A tilting gripper needs the same pin in two places, 300 a year in all. Both times it spans two 8 mm side plates with inner faces 80 mm apart and reamed 16 mm holes. In one place it turns in bronze bushes of 16 mm bore close to the plates, under about 3 kN. In the other it carries a cylinder's rod end, 21 mm wide and midway between the plates, under 2.5 kN. An M8 x 20 screw with a 20 mm washer, 2 mm thick, must secure each end. The gripper tilts through 90° in a workshop with oil mist.

The rod end is the harder place, because its load sits in the middle of the span. With the plates' centres 88 mm apart, 2.5 kN gives about 48 N m, and 122 MPa in a 15.95 mm round. C45 carries that without heat treatment. The bushes load the pin close to the plates and bend it less.

The pin is turned from bar and zinc plated against rust. Its 15.95 mm leaves 0.05 mm of play in the 16 mm holes and bushes. It is 96 mm long, flush with the plates' outer faces, so the 20 mm washers overlap the plates and hold it endways.

M8 threads, 20 mm deep, take screws that enter 18 mm. Chamfers of 1 mm protect the bushes as the pin goes in.

The model, in OpenSCAD:

```openscad
// Tilt pin.

$fn = 96;

PITCH = 1.25;  // M8
LEAD_IN = 0.5;
TILT_PIN_D = 16;
TILT_PIN_PLAY = 0.05;
CLAW_IN = 40;
CLAW_T = 8;

d = TILT_PIN_D - TILT_PIN_PLAY;
half = CLAW_IN + CLAW_T;
m = 8;
thread = 20;
eps = 0.01;

// A hole from the origin down z.
module bored(d, depth) {
    translate([0, 0, -depth])
        cylinder(d = d, h = depth + eps);
}

// A blind thread, drilled three pitches deeper.
module tapped(m, depth) {
    bored(m, depth);
    bored(round(10 * (m - PITCH)) / 10, depth + 3 * PITCH);
}

// A cylinder with both ends chamfered by c.
module chamfered_rod(d, h, c) {
    hull() {
        cylinder(d = d, h = h - 2 * c, center = true);
        cylinder(d = d - 2 * c, h = h, center = true);
    }
}

difference() {
    chamfered_rod(d, 2 * half, 2 * LEAD_IN);
    for (side = [0, 1])
        mirror([0, 0, side])
            translate([0, 0, half])
                tapped(m, thread);
}
```
